The face of a large wall clock is a steel sheet only 0.8 mm thick, and it gives way when a battery is pushed into the movement behind it. A stiffener is needed. Heights are from the shaft's centre, depths from the sheet's back.

- The sheet's rim is welded to a steel hoop with a centreline radius of 260 mm.
- The movement's case reaches 27.8 mm above the centre and 17.2 mm back.
- The wall is 22.7 mm behind the sheet.
- The push is 20 N at the centre, with no lasting bend.
- Nothing may show from the front. The sheet fills the hoop from 10 mm above the centre upward.
- It should add 150 g at most.
- 2,000 a year.

The stiffener has to carry the push out to the hoop, so it spans the full width as close above the movement as is practical. It is a mild steel flat bar, 516 × 10 × 2 mm, sawn to length and welded to the sheet with short fillets. Centred 32 mm up, it clears the case by 3.2 mm, and its ends lie behind the hoop's crown.

The bar stands on edge. As a simple beam it sees 20 × 516 / 4 = 2,580 N mm. On edge its section modulus is 33 mm³, which gives 77 MPa. Laid flat it would have 6.7 mm³ and see 387 MPa, beyond the steel's yield of 235.

The 10 mm depth leaves 12.7 mm to the wall. The bar weighs 81 g, and is powder coated with the frame.

CAD program (CadQuery, mm):

```python
"""Dial brace, drawn about its own middle: x along the bar, y up, z square to the sheet."""

import cadquery as cq

BRACE_L = 516
BRACE_H = 10
BRACE_T = 2

result = cq.Workplane("XY").box(BRACE_L, BRACE_T, BRACE_H)
```
